A flying extinguisher carries 12 kg of dry powder under nitrogen. Its tank is two identical halves welded round the middle; you design the half. 1,000 a year.

Together they must hold at least 16 litres. Keep each half under 200 mm in radius and 135 mm in height, as pipes pass beside the tank and a frame lies above. Powder leaves through the bottom.

At its pole each half takes a welded fitting: a pilot 77.6 mm across that enters the wall, under a flat flange of 82 mm. At the girth a split ring, 14 mm wide and centred on the joint, springs out against the inside and backs the weld.

Working pressure is 12 bar, 13.8 on a hot day. The relief disc may hold to 20, and every tank is proved at 21 bar. Mass flies, so keep it low; cost rules out wound composites.

Proof pressure and limited height pull against each other: the flatter the head, the higher its stress. I spin the half from 2.28 mm S355, which welds well and needs only a mandrel at this volume.

It is 348 mm across and 123 mm high and holds about 9.2 litres, 18.5 for the pair. The crown's radius is 380 mm and the knuckle's 58 mm. Spinning thins the wall by about a tenth, to 2.05 mm. At 21 bar the knuckle then sees 2.1 × 380 × 1.39 / (2 × 2.05) = 270 MPa, against 355 at yield. A sharper knuckle would raise that.

The straight skirt is 45.5 mm long. It adds volume and gives the backing ring a true cylinder. The pole is flat over 84 mm, so the 82 mm flange seats all round, and the 78 mm hole centres the pilot. Some powder may rest on so shallow a floor; that is the price of the low height.

The part in build123d (millimetres):

```python
"""Tank shell."""

import math
from build123d import *

def sin(degrees):
    return math.sin(math.radians(degrees))


def cos(degrees):
    return math.cos(math.radians(degrees))


TANK_D = 348
TANK_T = 2.28
TANK_SKIRT = 45.5
TANK_KNUCKLE = 58
TANK_CROWN = 380
TANK_FLAT_R = 42
TANK_HOLE_D = 78
CROWN_ANGLE = math.degrees(math.asin((TANK_D / 2 - TANK_KNUCKLE) / (TANK_CROWN - TANK_KNUCKLE)))
CROWN_CENTRE = math.sqrt(TANK_CROWN ** 2 - TANK_FLAT_R ** 2)
SHELL_H = CROWN_CENTRE - (TANK_CROWN - TANK_KNUCKLE) * cos(CROWN_ANGLE) + TANK_SKIRT


def shell_line(inset):
    """A tank shell from its hole to its rim: flat, crown (two more points), knuckle (two more), skirt."""
    crown, knuckle, waist = TANK_CROWN - inset, TANK_KNUCKLE - inset, SHELL_H - TANK_SKIRT
    start = math.degrees(math.acos((CROWN_CENTRE - inset) / crown))
    return [(TANK_HOLE_D / 2, inset), *[(crown * sin(a), CROWN_CENTRE - crown * cos(a)) for a in (start, (start + CROWN_ANGLE) / 2, CROWN_ANGLE)],
            *[(TANK_D / 2 - TANK_KNUCKLE + knuckle * sin(a), waist - knuckle * cos(a)) for a in (50, 90)], (TANK_D / 2 - inset, SHELL_H)]


outer, inner = shell_line(0), shell_line(TANK_T)
with BuildPart() as shell:
    with BuildSketch(Plane.XZ):
        with BuildLine():
            for line in (outer, inner):
                Line(*line[:2])
                ThreePointArc(*line[1:4])
                ThreePointArc(*line[3:6])
                Line(*line[5:])
            Line(outer[0], inner[0])
            Line(outer[-1], inner[-1])
        make_face()
    revolve(axis=Axis.Z)

result = shell.part
```
